Two linear rails run along the front of our saw's bridge, a closed 300 x 300 x 12 mm tube. Your part sits between tube and rail, and holds the rail's screws.

The rail is 3,880 mm long and 28 wide. It has 49 M8 screws at 80 mm pitch, centred on its length; each reaches 16 mm below the rail's underside. Directly under the rail lies a 3 mm layer of cast resin, 36 wide, which gives the true surface, so your part only has to be straight within about 1 mm. The rails' centre lines are 95 above and below the beam's middle.

Each runner block pulls or pushes on the rail with about 4.6 kN. The beam is as rolled, and may be bowed by a few millimetres. 240 a year.

The screws leave 13 mm for thread once they have passed the resin. The beam's wall is only 12 mm, and its bowed face would need more than 3 mm of resin. A 20 mm bar takes the whole thread and can be held straight while it is welded on.

Its width is 40 mm: the 36 mm resin layer lies on it with 2 mm to spare on each side. Its length is the rail's, 3,880 mm, so that the rail is backed to its ends.

It is flat S235 bar, sawn to length and welded to the beam. The M8 holes are tapped on the finished weldment, because welding heat would shift holes made earlier. No face is machined: the resin makes up for what straightening leaves. The bar is painted with the bridge.

The part in CadQuery (millimetres):

```python
"""Rail seat."""

import cadquery as cq

FLAT = 20
RAIL_PITCH = 80
RAIL_L = 3880
SEAT_W = 40

result = (
    cq.Workplane("XY")
    .box(RAIL_L, SEAT_W, FLAT, centered=(True, True, False))
    .faces(">Z")
    .workplane(origin=(0, 0, FLAT))
    .rarray(RAIL_PITCH, 1, (RAIL_L - 40) // RAIL_PITCH + 1, 1)
    .hole(8)
)
```
